At the far end of a robot's upper arm, a round tube has to meet the cast housing of the elbow joint. This piece connects the two.

- Housing: a socket of 101 mm bore, 12 mm deep, in a face 113.6 mm across. That face is the datum.
- Behind the face, a rebate 11 mm wide and 1.2 mm deep runs round the housing's 116 mm neck. A rubber band lies in it, over the screw heads, and needs a shoulder on the fitting's side.
- At 5.5 mm inside, the socket has 16 countersunk holes for radial M4 screws, evenly spaced from 11.25°, and at 0° a slot for a 4 mm pin that sets the angle.
- Tube: 110 mm outside, about 104 mm inside, aluminium. Its sawn end stands 5 mm from the datum, and isn't exactly square. It has two 4.3 mm holes for cross pins, at 0° and 180°, 19 mm from the datum.
- The arm's length and the alignment of its axes are set in a jig when tube and fitting are joined.
- Bending moment up to 225 N m, mostly about the elbow's axis, which runs parallel to the line through 0° and 180°.
- Cables need 70 mm clear through the middle.
- The outside is painted and wiped.
- Yearly need: 100.

The joint to the housing must come apart and the one to the tube must not, so the two ends differ. I turn the piece from 6061-T6 bar, with threads and pin holes made in a jig.

Toward the housing is a spigot of 100.9 mm, 11.5 mm long, with sixteen M4 threads and a reamed hole for the clocking pin. Its wall of 7 mm gives the threads enough length.

Toward the tube is a sleeve of 103.7 mm, 30 mm long, bonded with epoxy. The 0.15 mm glue gap takes up the scatter of the tube's bore and lets the jig decide the alignment. The gap before the tube and the chamfer at the sleeve's end leave 28 mm glued, so at 225 N m the glue sees 225,000 / (π × 51.85² × 28) ≈ 0.95 MPa. Two holes for 4 mm cross pins back it up against pull and twist. The pins lie along the line that the moment mostly turns about, so they add nothing against that bending, and the glue has to carry it.

A 4 mm collar of 116 mm between them matches the housing's neck, and stands 1.2 mm above the edge of its face, as a shoulder for the band. The collar stays 1 mm short of the tube, so a crooked cut can't tilt the joint. Left open, that gap would be a groove about 3 mm deep, which can't be wiped clean. So once the glue has set, I fill it and the tube's pin holes with thickened epoxy and sand them flush with the tube. The paint goes on after that, and has to be one that cures without an oven: the heat that a powder coat needs would weaken the glue. The 87 mm bore passes the cables.

The part in FreeCAD (millimetres):

```python
"""Elbow fitting."""

import math
import FreeCAD as App
import Part
from FreeCAD import Vector

PRESS = 0.01
EASY = 0.04
LEAD = 0.5  # lead-in chamfer
CLOCK_PIN = (4, 10)

# Round sizes are radii
r = 59  # shell
wall = 5
band = 11  # width of the band, and length of the spigot under it
radial = (4, 12, 16)  # screws: thread, length, count
neck = r - 1  # the branch
socket = r - wall - 3.5
spigot_bore = socket - radial[0] - 3

UPPER_TUBE = (55, 3)
END_COLLAR = 4  # the tube ends 1 short of it; that gap is filled flush with epoxy before painting
SLEEVE = 30
SLEEVE_GAP = 0.15
CROSS_PIN_AT = SLEEVE / 2


def section(*corners):
    """Half section of a turned piece, from corners (r, z); a third number chamfers the corner."""
    spots = [Vector(c[0], 0, c[1]) for c in corners]
    points = []
    for k, (corner, spot) in enumerate(zip(corners, spots)):
        neighbours = (spots[k - 1], spots[(k + 1) % len(spots)])
        if len(corner) > 2:
            points += [spot + (n - spot).normalize() * corner[2] for n in neighbours]
        else:
            points.append(spot)
    return Part.Face(Part.makePolygon(points + points[:1]))


def radial_holes(d, depth, radius, number, z, start=0, above=0.3):
    """Cutters for holes that run inward from the radius."""
    cutters = []
    for k in range(number):
        angle = math.radians(start + 360 * k / number)
        out = Vector(math.cos(angle), math.sin(angle), 0)
        cutters.append(Part.makeCylinder(d / 2, depth + above, out * (radius - depth) + Vector(0, 0, z), out))
    return cutters


# A spigot at one end, and at the other a sleeve that is bonded and pinned into the link's tube
sleeve = UPPER_TUBE[0] - UPPER_TUBE[1] - SLEEVE_GAP
inside = min(sleeve - 3, spigot_bore)
tip = -band - 0.5
end = END_COLLAR + SLEEVE
pin_seat = CLOCK_PIN[0] - 2 * PRESS

fitting = section(
    (spigot_bore, tip, LEAD),
    (socket - EASY, tip, LEAD),
    (socket - EASY, 0),
    (neck, 0, 0.3),
    (neck, END_COLLAR, 1),
    (sleeve, END_COLLAR),
    (sleeve, end, 1),
    (inside, end, LEAD),
).revolve(Vector(0, 0, 0), Vector(0, 0, 1), 360)

spigot_depth = socket - spigot_bore + 0.5
holes = radial_holes(radial[0], spigot_depth, socket, radial[2], -band / 2, 180 / radial[2])
holes += radial_holes(pin_seat, spigot_depth, socket, 1, -band / 2)
holes += radial_holes(pin_seat, sleeve - inside + 0.5, sleeve, 2, END_COLLAR + CROSS_PIN_AT)

result = fitting.cut(holes)
Part.show(result)
```
